A small camera pans and tilts on a yoke made of two halves, and this is the left one, 5,000 a year. The datum is the pan axis at deck height, x rearward, left negative in y. The halves meet about y = 0 and hold a servo whose case is 22.8 mm long, 11.8 to 12.4 mm wide and centred at x −5.3; its ears are 32.3 × 2.5 mm, centred at z 17.15. Two 2 mm tapping screws pass through to the right half at x −24.4 and 13.8, on that height. The camera's cradle tilts about x −29, z 35, on a 4.1 mm bore between y −14.0 and −15.6, and its back turns 6.2 mm from that axis. A driver must reach 4 mm screw heads at x −19.3 and 12.3, y −13.8, from above. If the camera is blocked, 2.5 N pushes sideways at the tilt axis.

I mould this half in PA6, tough enough for a thin arm and for a pivot without a bush.

Two jaws take the servo's ears in slots 2.7 mm high. They stop 0.4 mm short of the middle, so with a matching half a 0.8 mm slit remains, and the screws close it until the yoke grips the case, even a narrow one. The screw holes here are 2.2 mm, free for the thread.

A 2 mm shelf leads out to the arm. It runs only from x −16.5 to 9, so a driver passes both its ends. The arm is 2.5 mm thick, and its rounded end has a radius of 5 mm, 1.2 mm clear of the cradle's back. With 2.5 N at 20 mm it sees 50 / 10 = 5 MPa.

The pivot is 3.9 mm thick and 2.4 mm long, cored so that it doesn't sink. The arm's face leaves the cradle 0.9 mm of side play.

The model, in CadQuery:

```python
"""Left yoke."""

import math
import cadquery as cq

M2_CLEAR = 2.2
SERVO_L, SERVO_W = 22.8, 12.2
SERVO_MID = -5.3
EARS_L = 32.3
EAR_T = 2.5
HORN_TOP = 15
HORN_SEAT = 3.4
EAR_Z = HORN_SEAT + HORN_TOP - EAR_T / 2
JAW_Y, JAW_WALL, JAW_R = SERVO_W / 2, 1.8, 3.1
JAW_SLIT = 0.8  # the screws draw it in until the halves grip the servo, whose case may be 11.8 to 12.4 wide
JAW_SCREWS = (-24.4, 13.8)
SHELF_X, SHELF_T, SHELF_SLOPE = (-16.5, 9), 2, 3  # a driver passes both its ends, down to the base's screws
SHELF_TOP = EAR_Z + JAW_R + 0.5
ARM_Y, ARM_T, ARM_R = 16.5, 2.5, 5  # the cradle has 0.9 of side play, and 0.5 with the narrowest servo
TILT_X, TILT_Z = -29, 35
ARM_BACK = [(9, 26), (2, 28.5), (-11.5, 38.5)]  # the arm's upper edge
PIVOT_D, PIVOT_L = 3.9, 2.4


def tan(degrees):
    return math.tan(math.radians(degrees))


def polar(radius, degrees):
    return radius * math.cos(math.radians(degrees)), radius * math.sin(math.radians(degrees))


def shelf_top(y):
    return SHELF_TOP + (y - JAW_Y - JAW_WALL) * tan(SHELF_SLOPE)


def yoke_half():
    """The right half: two jaws for the pan servo's ears, a shelf, and the arm that carries the tilt axis."""
    front, rear = JAW_SCREWS
    foot = shelf_top(ARM_Y) - SHELF_T

    jaw_plane = cq.Workplane("XZ", origin=((front + rear) / 2, JAW_Y, EAR_Z))
    wall_d = 2 * (SHELF_TOP - EAR_Z)
    wall = jaw_plane.slot2D(rear - front + wall_d, wall_d).extrude(-JAW_WALL)

    # the jaws get thinner towards the slit, so the pockets for the servo get wider
    depth, draft = JAW_Y - JAW_SLIT / 2, 0.6
    widen = 2 * depth * tan(draft)
    pocket_plane = cq.Workplane("ZX", origin=(SERVO_MID, JAW_SLIT / 2, EAR_Z))
    ears = pocket_plane.rect(EAR_T + 0.2 + widen, EARS_L + 0.3 + widen).extrude(depth, taper=draft)
    case = pocket_plane.rect(3 * JAW_R + widen, SERVO_L + 0.3 + widen).extrude(depth, taper=draft)
    jaws = (
        jaw_plane.slot2D(rear - front + 2 * JAW_R, 2 * JAW_R)
        .extrude(depth, taper=draft)
        .cut(ears)
        .cut(case)
    )

    shelf_y = JAW_Y + JAW_WALL
    shelf_l = SHELF_X[1] - SHELF_X[0] + 0.3
    shelf = (
        cq.Workplane("XZ", origin=(sum(SHELF_X) / 2, shelf_y, shelf_top(shelf_y) - SHELF_T / 2))
        .rect(shelf_l, SHELF_T)
        .workplane(offset=shelf_y - ARM_Y)
        .center(0, shelf_top(ARM_Y) - shelf_top(shelf_y))
        .rect(shelf_l - 2 * 0.15, SHELF_T)
        .loft(ruled=True)
    )

    top, chin = ((TILT_X + u, TILT_Z + v) for u, v in (polar(ARM_R, 85), polar(ARM_R, 235)))
    arm = (
        cq.Workplane("XZ", origin=(0, ARM_Y, 0))
        .polyline([chin, (SHELF_X[0], foot + 4), (SHELF_X[0], foot), (SHELF_X[1], foot), *ARM_BACK, top])
        .threePointArc((TILT_X - ARM_R, TILT_Z), chin)
        .close()
        .extrude(-ARM_T)
        .edges("|Y")
        .filter(lambda e: e.Center().x > SHELF_X[0] + 1 and e.Center().z > foot + 1)
        .fillet(3)
    )
    return wall.union(jaws).union(shelf).union(arm)


# pivot for the cradle
pivot = (
    cq.Workplane("XZ", origin=(TILT_X, -ARM_Y, TILT_Z))
    .circle(PIVOT_D / 2)
    .extrude(-PIVOT_L)
    .faces(">Y")
    .chamfer(0.3)
)

holes = (
    cq.Workplane("XZ")
    .pushPoints([(TILT_X, TILT_Z)])
    .circle(0.8)
    .pushPoints([(x, EAR_Z) for x in JAW_SCREWS])
    .circle(M2_CLEAR / 2)
    .extrude(ARM_Y + ARM_T)
)

result = yoke_half().mirror("XZ").union(pivot).cut(holes)
```
